A sprung bumper arm slides through two plastic guides. This piece sits on the arm between them. It keeps the arm from coming out, and tells a switch when the bumper is pushed.
- Arm: 20 mm round, with an M5 thread across it, upright, 6 behind the front guide. Datum: the arm's axis at the front guide's rear face.
- The spring holds the piece against that face with 27 N. A hand may pull the bumper with 300 N.
- The bumper travels 32 rearward. The rear guide starts 45 behind the front one.
- Switch: inductive, 8 across, in the front guide, 25 above the axis; its face lies 1 inside the guide.
- The floor is 18 below the axis.
- Damp, some road dirt.
- Needed: 200 a year, two a robot.

An inductive switch sees steel best, so this is a block of mild steel, sawn from bright bar, drilled and zinc-plated.

Its length comes from the room between the guides: 45 less 32 of travel leaves 13, so it is 12 long and stops 1 short of the rear guide.

It is 30 wide and reaches 33 above the axis. That covers the whole 8 mm face of the switch at 25. Below the axis it reaches 15 and clears the floor by 3. At rest the switch looks at it over 1 mm; a push takes it away.

The bore is 20.1, for a 20 mm arm. One M5 screw drops through a 5.5 hole from the top into the arm's thread, and can be reached from above. A 300 N pull and the spring's 27 N shear it with 327 / 14.2 mm² = 23 MPa.

CAD program (build123d, mm):

```python
"""Bumper flag. Keeps the arm in, and leaves the switch when the bumper is pushed.

The origin is on the arm's axis at the front guide's rear face; z points forward along the arm, and y up.
"""

import math
from build123d import *

SHEET = 2
ARM_ROD = 20
FLAG = (30, 48, 12)
CLEAR = {2: 2.4, 3: 3.4, 4: 4.5, 5: 5.5, 6: 6.6, 8: 9, 10: 11}
UP = (0, 0, 1)


def facing(at, way, x=None):
    return Plane(origin=at, x_dir=x, z_dir=way).location


def wall(at, way):
    """A place on a face that runs along z or leans from it, with its y axis towards +z."""
    return facing(at, way, Vector(UP).cross(Vector(way)))


def polar(r, angle):
    return r * math.cos(math.radians(angle)), r * math.sin(math.radians(angle))


def radial(r, z, count, start=0):
    return [wall((*polar(r, a), z), (*polar(1, a), 0)) for a in (start + 360 * k / count for k in range(count))]


HERE = Location()


def turned(*profile, mode=Mode.ADD):
    """Revolves a profile of (diameter, z) about z; a third number chamfers that corner."""
    points, outline = [Vector(p[0] / 2, p[1]) for p in profile], []
    for k, (point, corner) in enumerate(zip(points, profile)):
        beside = (points[k - 1], points[(k + 1) % len(points)])
        outline += [point + (other - point).normalized() * corner[2] for other in beside] if len(corner) > 2 else [point]
    with BuildSketch(Plane.XZ) as section:
        Polygon(*outline, align=None)
    revolve(section.sketch, Axis.Z, mode=mode)


def block(x, y, z, mode=Mode.ADD):
    """A box between two values on each axis; one value stands for a width about the middle."""
    (x0, x1), (y0, y1), (z0, z1) = (sorted(v) if isinstance(v, tuple) else (-v / 2, v / 2) for v in (x, y, z))
    with Locations((x0, y0, z0)):
        return Box(x1 - x0, y1 - y0, z1 - z0, align=Align.MIN, mode=mode)


def sunk(places, *profile):
    with BuildPart() as cutter:
        turned(*profile)
    with Locations(*places):
        add(cutter.part, mode=Mode.SUBTRACT)


def holes(places, d, depth=SHEET):
    sunk(places, (0, 0.5), (d, 0.5), (d, -depth), (0, -depth))


width, height, length = FLAG
with BuildPart() as flag:
    block(width, (-width / 2, height - width / 2), (-length, 0))
    holes([HERE], ARM_ROD + 0.1, length)
    holes(radial(height - width / 2, -length / 2, 1, 90), CLEAR[5], height - width / 2)

result = flag.part
```
